Lower hull of a cordless pool cleaner: it takes in dirt through its floor at 95 L/min, stores it and carries the running gear, in chlorinated water and sun; 100,000 a year. Measured from the pool floor under the pump's axis, y to the tail, the cover meets it at z 72 on an outline 300 × 271 mm and a filter rests at z 67. Wheels of 54 mm with 30 mm hubs turn on 5 mm axles at z 27: the rear pair at (±77.5, 105), the front one at (0, −137), its 60 mm axle pivoting about (24, −137), the free end by up to 12° towards the tail, on a plate screwed on from below at (±30, −111). Latch hooks 40 mm wide reach in to x ±114 at z 48, about y 2. Four screws with 5.5 mm heads are driven up through the latches' ledges into the cover, at (±114, −50) and (±114, 54). Two steel bars, 66 × 31.75 × 12.7 mm, lie dry at (±63, 17.5). Squeegees 3.2 mm thick sit at y 47 and 100; an inlet flap is screwed at (±36, 100), and drain flaps go near (±93.5, −83). Lifted out, it holds 45 N of water.

The tray is one injection moulding in ASA, which stands sun and chlorine. The outer walls are 3.5 mm and the floor 4.2 mm, and everything draws straight up or down but the throats of the rear axles' seats, which spring off their core by 0.1 mm a side, so the mould needs no slides.

The mouth ahead of the rear axles is 102 × 25 mm: 95 L/min enters it at 0.64 m/s and leaves it at 0.70 m/s, as its draft narrows it to 100 × 23 mm at the top. It rises as a chimney to z 40, so dirt settles below its sill. The tray's underside there runs 13 mm above the pool floor.

The rear axles snap up into keyhole seats with a 4.8 mm throat, which saves screws. Ribs in the wells keep the hubs central. Each latch gets a ribbed ledge at z 50 with a bead for its hook, and two ramps above it that turn the hanging latch outward as the cover comes down.

Pockets with 2.4 mm walls take the steel bars and offer a rim to weld a lid on. Small ribs centre the bars without gripping them; pips under the lid hold them down. Four drain windows near the nose let most of the 45 N of water out.

The part in build123d (millimetres):

```python
"""Tray."""

from functools import cache
from math import radians, tan
from build123d import *

CUT = Mode.SUBTRACT
DRAFT = 0.6
PILOT = 2.3
CLEAR = 3.2
BOSS = 6.6
WALL, TRAY_WALL, FLOOR_T, SEAM = 3, 3.5, 4.2, 72
BELLY, CHIN, FLOOR_STEP = 13, 16, (-24, -4)  # the underside behind and before its step
OUTLINE = [(0, -164), (25, -162), (50, -156), (72, -146), (93, -133), (109, -119), (120, -102), (126, -85), (130, -68), (134, -33),
           (135.5, 2), (134, 37), (130, 72), (125, 89), (119, 102), (109, 114), (92, 124), (65, 131), (33, 135), (0, 136)]
REBATE = (1.4, 67)
BAY_X, BAY_Y, BAY_HALF = 106, 2, 70.8  # the latches' bays
TRAY_SIDE, BILGE_R = [(SEAM, 0, 0), (50, 3, 0.7), (28, 9.5, 1.4), (6, 19.5, 2.4)], 10  # height, inset, shift to the tail
WHEEL_R, AXLE_D, FRONT_Y, REAR_Y, TRACK = 27, 5, -137, 105, 155
HUB_HALF = 15
AXLE_THROAT = 4.8  # a rear axle is pressed through it into its seat
WELL_TOP, WELL_HALF, FRONT_WELL_Y, REAR_WELL_Y = 57.5, 17, -100, 68
NOSE_HALF, NOSE_Y, NOSE_Z, NOSE_SCREWS = 40, -92, 33, [(-30, -111), (30, -111)]
KINGPIN_X = 24
AXLE_LONG, AXLE_END, AXLE_PAD = 60, 2.5, (-36.2, -21, FRONT_Y - 4, FRONT_Y + 17)  # its free end keeps 10 mm under the pad
NOTCHES = [(49, -138), (63, -132), (77, -124)]  # x, back of the slit
MOUTH_HALF, MOUTH_Y, MOUTH_Z = 51, (60, 85), 40
INLET_SCREWS = [(-36, 100), (36, 100)]
SQUEEGEES, GROOVE_Z, TOOTH = [(47, 10), (100, 8)], (19, 25), 13  # y and teeth of each; groove's mouth and floor; pitch
DRAIN_X, DRAIN_HALF, DRAIN_Y, DRAIN_Z = (93.5, -93.5), 10.5, (-102, -64), 21
DRAIN_WINDOWS, DRAIN_SCREW_X, DRAIN_SCREW_Y = [(-98, -87.8), (-86.2, -76)], 4.7, -69.5  # 640 mm2 in all
GATES, GATE_WELL, GATE_D = [(0, 115, BELLY), (-90, -43, CHIN), (90, -43, CHIN)], (11, 1.2), 4.6  # three gates, each a stub in a well of the underside
LABEL = (-64, 64, -86, -36)
LEDGE_X, LEDGE_Z, BEAD, FLOOR_RIBS = 121, 50, 1.6, (-75, -54, -32, -11, 11, 32, 54, 75)
BALLAST, BALLAST_AT = (66, 31.75, 12.7), [(-63, 17.5), (63, 17.5)]  # 1 1/4 x 1/2 inch flat bar, lying low so that leaves pass over it
BALLAST_PLAY, BALLAST_WALL, BALLAST_RIM = 0.5, 2.4, 1.2
BALLAST_HEAD = 0.6
TAB_X = 114
TAB_Y = 52


def flipped(shape):
    return shape.mirror(Plane.YZ)


def paired(*shapes):
    """Shapes on the right, and their mirror images on the left."""
    return [*shapes, *map(flipped, shapes)]


def moved_in(points, inset, closed=True):
    """Points of an anticlockwise curve, each moved to its left."""
    curve = Edge.make_spline([Vector(p) for p in points], periodic=closed)
    return [Vector(p) + Vector(0, 0, 1).cross(curve.tangent_at(Vector(p))) * inset for p in points]


def polygon(points, z=0, r=0, inset=0):
    """An anticlockwise polygon at height z with round corners."""
    corners = []
    for a, b, c in zip(points[-1:] + points[:-1], points, points[1:] + points[:1]):
        m, n = (Vector(0, 0, 1).cross(Vector(q) - Vector(p)).normalized() for p, q in ((a, b), (b, c)))
        corners.append(Vector(*b, z) + (m + n) * (inset / (1 + m.dot(n))))
    face = Face(Wire.make_polygon(corners))
    return face.fillet_2d(r - inset, face.vertices()) if r > max(inset, 0) else face


def drawn(points, z0, z1, r=0, draft=DRAFT, inset=0):
    """A polygon drawn from z0 to z1, narrowing by its draft."""
    lean = abs(z1 - z0) * tan(radians(draft))
    face = polygon(points, z0, r, inset)
    if not draft:
        return Solid.extrude(face, (0, 0, z1 - z0))
    if r and r - inset - lean > 0.2:
        return Solid.extrude_taper(face if z1 > z0 else -face, (0, 0, z1 - z0), draft, False)
    return Solid.make_loft([face.outer_wire(), polygon(points, z1, r and r + lean, inset + lean).outer_wire()], True)


def block(x0, x1, y0, y1, z0, z1, r=0, draft=DRAFT, inset=0):
    return drawn([(x0, y0), (x1, y0), (x1, y1), (x0, y1)], z0, z1, r, draft, inset)


def pins(places, d, z0, z1, draft=DRAFT):
    """Round bosses or holes, d across at z0, narrowing towards z1."""
    high = abs(z1 - z0)
    planes = [Plane((x, y, z0), z_dir=(0, 0, z1 - z0)) for x, y in places]
    return [Solid.make_cone(d / 2, d / 2 - high * tan(radians(draft)), high, p) if draft else Solid.make_cylinder(d / 2, high, p) for p in planes]


def pilots(places, z0, z1):
    """Pilot holes for tapping screws, each with a lead-in."""
    return pins(places, PILOT + 0.1, z0, z1, 0.5) + pins(places, CLEAR, z0, z0 + (0.6 if z1 > z0 else -0.6), 40)


@cache
def hull_line(inset, z, shift=0):
    ring = OUTLINE[10:] + [(-x, y) for x, y in OUTLINE[-2:0:-1]] + OUTLINE[:10]
    marks = [0]
    for a, b in zip(ring, ring[1:] + ring[:1]):
        marks.append(marks[-1] + (Vector(a) - Vector(b)).length)
    return Wire([Edge.make_spline([p + Vector(0, shift, z) for p in moved_in(ring, inset)], periodic=True, parameters=marks)])


def bays(z0, z1, inset=0, draft=DRAFT):
    bay = block(BAY_X, 160, BAY_Y - BAY_HALF, BAY_Y + BAY_HALF, z0, z1, 5, draft, -inset)
    return paired(bay)


def chamber(inset, z0, z1, draft=0):
    """The outline less the latches' bays, drawn from z0 to z1."""
    lean = abs(z1 - z0) * tan(radians(draft))
    solid = Solid.make_loft([hull_line(inset, z0), hull_line(inset + lean, z1)], True)
    past = 1 if z1 > z0 else -1
    return solid.cut(*bays(z0 - past, z1 + past, inset - tan(radians(draft)), -draft))


TAB_SCREWS = [(x, BAY_Y + y) for x in (TAB_X, -TAB_X) for y in (-TAB_Y, TAB_Y)]


@cache
def tray_skin(wall=0):
    with BuildPart() as skin:
        loft([Face(hull_line(inset + wall * (1 + (SEAM - z) / 700), z + wall / 3 * (z == SEAM), shift)) for z, inset, shift in TRAY_SIDE])
        with BuildSketch(Plane.YZ):
            with BuildLine():
                floor = wall * FLOOR_T / TRAY_WALL
                (y0, y1), chin, belly = FLOOR_STEP, CHIN + floor, BELLY + floor
                Bezier((y0, chin), ((y0 + y1) / 2, chin), ((y0 + y1) / 2, belly), (y1, belly))
                Polyline((y1, belly), (200, belly), (200, 0), (-200, 0), (-200, chin), (y0, chin))
            make_face()
        extrude(amount=150, both=True, mode=CUT)
        fillet([e for e in skin.edges() if max((e @ t).Z for t in (0, 0.5, 1)) < chin + 0.1 and abs((e @ 0).X + (e @ 1).X) + abs((e @ 0.5).Y) > 50], BILGE_R - wall)
    return skin.part


def squeegee_half(teeth):
    return teeth * TOOTH / 2 - 0.6


@cache
def tray_body(wall=0):
    """The tray as one solid; with a wall, the room inside it."""
    most, thin, low = wall * 0.85, wall * 0.6, BELLY - 2
    sides = [block(TRACK / 2 - WELL_HALF, TRACK / 2 + WELL_HALF, REAR_WELL_Y, 160, low, WELL_TOP + most, 9, 1, -most), block(106, 140, 83, 93, low, 27 + thin, 2, 3, -thin)]
    for x, y in NOTCHES:
        sides += [block(x - 2.8, x + 2.8, -175, y, low, 32 + thin, 1.8, 2, -thin), block(x - 5.2, x + 5.2, -175, y + 16, low, 24 + thin, 3, 4, -thin)]
    if wall:  # walls round the axles' seats and the latches' bays
        sides += [block(TRACK / 2 - 23, TRACK / 2 + 23, REAR_Y - 2.6, REAR_Y + 2.6, low, WHEEL_R + 2.5 + most, 0, 1, -most), bays(low, SEAM + 2, wall + 0.5)[0]]
    middle = [block(-WELL_HALF, WELL_HALF, -190, FRONT_WELL_Y, NOSE_Z - 1, WELL_TOP + most, 5, 1, -most), block(-NOSE_HALF, NOSE_HALF, -190, NOSE_Y, low, NOSE_Z + most, 5, 1, -most),
              *[block(x - DRAIN_HALF, x + DRAIN_HALF, *DRAIN_Y, low, DRAIN_Z + thin, 3, 2, -most) for x in DRAIN_X], block(-MOUTH_HALF, MOUTH_HALF, *MOUTH_Y, low, MOUTH_Z, 7, 2, -most)]
    for y, teeth in SQUEEGEES:
        half = squeegee_half(teeth)
        middle += [block(-half - 0.4, half + 0.4, y - 5, y + 5, low, GROOVE_Z[0] + thin, 0, 3, -most), block(-half + 0.1, half - 0.1, y - 1.4, y + 1.4, GROOVE_Z[0] - 1, GROOVE_Z[1] + thin, 0, DRAFT, -thin)]
    with BuildPart() as body:
        add(tray_skin(wall))
        add(paired(*sides) + middle, mode=CUT)
    return body.part


def upper_bays():
    """The latches' bays above the ledges."""
    return bays(SEAM + 1, LEDGE_Z + WALL, -0.2)


def axle_seat():
    """A rear axle snaps up into this keyhole."""
    with BuildPart() as seat:
        with BuildSketch(Plane.YZ.offset(TRACK / 2 - 22.8)):
            with Locations((REAR_Y, WHEEL_R)):
                Circle(AXLE_D / 2)
                Polygon((-3, -19), (3, -19), (AXLE_THROAT / 2, -0.7), (-AXLE_THROAT / 2, -0.7), align=None)
        extrude(amount=45.6)
    return seat.part


BALLAST_TOP = BELLY + FLOOR_T + BALLAST[2] + BALLAST_HEAD + BALLAST_RIM
DRAIN_TOP = DRAIN_Z + TRAY_WALL * 0.6
DRAIN_SCREWS = [(x + side * DRAIN_SCREW_X, DRAIN_SCREW_Y) for x in DRAIN_X for side in (-1, 1)]


def round_ballast(z0, z1, grow, draft=DRAFT):
    return block(-BALLAST[0] / 2, BALLAST[0] / 2, -BALLAST[1] / 2, BALLAST[1] / 2, z0, z1, 0, draft, -grow)


def pad_hollow(grow=0):
    """Cores out the front axle's pad from inside."""
    return block(*AXLE_PAD, NOSE_Z + 4, WHEEL_R + 2.6 + WALL - grow, 0, 1, 2.5 - grow)


floor = BELLY + FLOOR_T
with BuildPart() as tray:
    add(tray_body())
    add(tray_body(TRAY_WALL), mode=CUT)
    # the latches' bays, the rebate for filter and cover, the rear axles' seats
    add(bays(BELLY - 2, LEDGE_Z + WALL, 0.5) + upper_bays() + paired(axle_seat()), mode=CUT)
    add(chamber(REBATE[0], REBATE[1], SEAM + 1, -DRAFT), mode=CUT)
    # a ribbed ledge with a bead for each latch's hook
    ledge = [block(BAY_X - 1, LEDGE_X, BAY_Y - 62, BAY_Y + 62, LEDGE_Z + WALL, LEDGE_Z, 0, 0), block(LEDGE_X - 4.2, LEDGE_X, BAY_Y - 24, BAY_Y + 24, LEDGE_Z, LEDGE_Z - BEAD, 0, 45)]
    for y in (BAY_Y - 27, BAY_Y + 27):
        ledge.append(Solid.make_loft([polygon([(BAY_X - 1.5, y - t), (x, y - t), (x, y + t), (BAY_X - 1.5, y + t)], z).outer_wire() for x, t, z in ((LEDGE_X - 1, 1.1, LEDGE_Z), (BAY_X + 0.5, 0.8, 26))], True))
    # two ramps on it turn the hanging latch outward as the cover comes down
    for y in (BAY_Y - 12, BAY_Y + 12):
        ledge.append(Solid.make_loft([polygon([(BAY_X - 0.8, y - t), (x, y - t), (x, y + t), (BAY_X - 0.8, y + t)], z).outer_wire() for x, t, z in ((LEDGE_X, 1.1, LEDGE_Z + WALL), (BAY_X + 0.5, 0.8, SEAM - 1))], True))
    # pockets for the ballast, bosses and the front axle's bearings
    inside = pins(INLET_SCREWS, BOSS, GROOVE_Z[1] + 1, MOUTH_Z)
    inside.append(block(-48, 48, INLET_SCREWS[0][1] - 1, INLET_SCREWS[0][1] + 1, GROOVE_Z[1] + 1, MOUTH_Z))
    inside += pins(NOSE_SCREWS, BOSS, NOSE_Z + 1, NOSE_Z + 10) + pins(DRAIN_SCREWS, BOSS, DRAIN_Z + 1, DRAIN_Z + 12.5) + pins([(KINGPIN_X, FRONT_Y)], 10, NOSE_Z + 1, NOSE_Z + 8)
    inside += [block(*AXLE_PAD, NOSE_Z + 1, WHEEL_R + 2.6), block(AXLE_PAD[0], KINGPIN_X + AXLE_END - AXLE_LONG - 0.4, *AXLE_PAD[2:], NOSE_Z + 1, WHEEL_R - 1.5)]
    inside += [block(x - 1, x + 1, -82, FLOOR_STEP[0] - 5, CHIN + 2, CHIN + 22) for x in FLOOR_RIBS]
    pocket = round_ballast(floor, BALLAST_TOP, BALLAST_PLAY + BALLAST_WALL).cut(round_ballast(floor, BALLAST_TOP, BALLAST_PLAY, -DRAFT))
    x, y = BALLAST[0] / 2 + 0.8, BALLAST[1] / 2 + 0.8
    crush_ribs = pins([(u * a, v * b) for a, b in ((x, y / 2), (x / 2, y)) for u in (-1, 1) for v in (-1, 1)], 1.6, floor, floor + BALLAST[2] - 2)
    inside += [Pos(*place) * s for place in BALLAST_AT for s in (pocket, *crush_ribs)]
    # ribs in the wells keep the rear wheels in place
    guides = [block(*sorted((TRACK / 2 + side * (HUB_HALF + 1.2), TRACK / 2 + side * (WELL_HALF + 1))), REAR_Y + dy - 0.9, REAR_Y + dy + 0.9, WHEEL_R - 6, WELL_TOP + 1, 0, -0.5)
              for side in (-1, 1) for dy in (-3.9, 3.9)]
    add(paired(*ledge, *guides) + inside)
    holes = [pad_hollow()] + pilots(INLET_SCREWS, MOUTH_Z, GROOVE_Z[1] + 3) + pilots(NOSE_SCREWS, NOSE_Z, NOSE_Z + 8) + pilots(DRAIN_SCREWS, DRAIN_Z, DRAIN_Z + 10.5)
    holes += pins([(KINGPIN_X, FRONT_Y)], 4.4, NOSE_Z, NOSE_Z + 5.5) + pins(TAB_SCREWS, 8, LEDGE_Z, LEDGE_Z + WALL, 0)
    # underside: the label's panel, the wells of three gates and the drains' windows
    holes += [block(*LABEL, CHIN - 1, CHIN + 0.4, 4, 0), *[pins([(x, y)], GATE_WELL[0], z, z + GATE_WELL[1], 65)[0] for x, y, z in GATES]]
    holes += [block(x - DRAIN_HALF + 2.5, x + DRAIN_HALF - 2.5, *y, DRAIN_Z, DRAIN_TOP, 2, 0) for x in DRAIN_X for y in DRAIN_WINDOWS]
    add(holes, mode=CUT)
    add([pins([(x, y)], GATE_D, z + GATE_WELL[1], z, 1)[0] for x, y, z in GATES])

result = tray.part
```
